A sealed keypad consists of a circuit board, a printed film and a layer between them, which is the part wanted here. Datum: keypad centre, Y up.

- Board and film are 91 x 136 mm with 3 mm corners; the layer is bonded to both.
- Twenty switches stand 2.5 mm above the board, at X -33, -18, -3, 18, 33 and Y -3, -18.5, -34, -49.5.
- Over each, the film is embossed on a 13 mm square. Its underside is raised 0.5 mm there and must just meet the switch.
- A display behind the board is read through a 62 x 33 mm cut-out in the film, centred at (0, 30.5). Nothing else covers it.
- Screw heads 4.8 mm across and 1.4 mm high stand on the board at (±35, 6.5) and (±35, 54.5).
- Wet gloves, alcohol and xylene splashes; 150 a year.

The film's raised pads add 0.5 mm and the switches are 2.5 mm high, so the layer is 2 mm thick. That also buries the 1.4 mm screw heads.

I make it from clear PET and leave it whole behind the film's cut-out. It is then the display's window too, with no separate pane or extra joint to seal. PET stands up to alcohol and short contact with xylene better than acrylic or polycarbonate, which craze.

It is laser-cut from sheet. Each key has an opening 13 x 13.5 mm, so the whole embossed square can flex, and webs of 2 mm remain between keys for the bond. The screw heads get 5.5 mm holes.

One weak place remains: the two lower screw holes just touch the openings of the top row's outer keys, so no web is left there. The bond to the board must hold the edges.

The part in build123d (millimetres):

```python
"""Key spacer."""

from build123d import *

CUT = Mode.SUBTRACT


def grid(dx, dy, x=0, y=0):
    return [(x + i * dx / 2, y + j * dy / 2) for i in (-1, 1) for j in (-1, 1)]


KEYPAD_W = 91
KEYPAD_H = 136
KEYPAD_R = 3
KEY = 12
KEY_PITCH = 15.5
SPACER_T = 2
KEYS = [(x, -3 - row * KEY_PITCH) for row in range(4) for x in (-33, -18, -3, 18, 33)]
WINDOW_Y = 30.5
LCD_HOLES = grid(70, 48, 0, WINDOW_Y)


def holes(points, d):
    """Round holes in the sketch that is being drawn."""
    with Locations(*points):
        Circle(d / 2, mode=CUT)


with BuildPart() as p:
    with BuildSketch():
        RectangleRounded(KEYPAD_W, KEYPAD_H, KEYPAD_R)
        with Locations(*KEYS):  # the whole of each embossed key is free to flex
            RectangleRounded(KEY + 1, KEY + 1.5, 1, mode=CUT)
        holes(LCD_HOLES, 5.5)
    extrude(amount=SPACER_T)

result = p.part
```
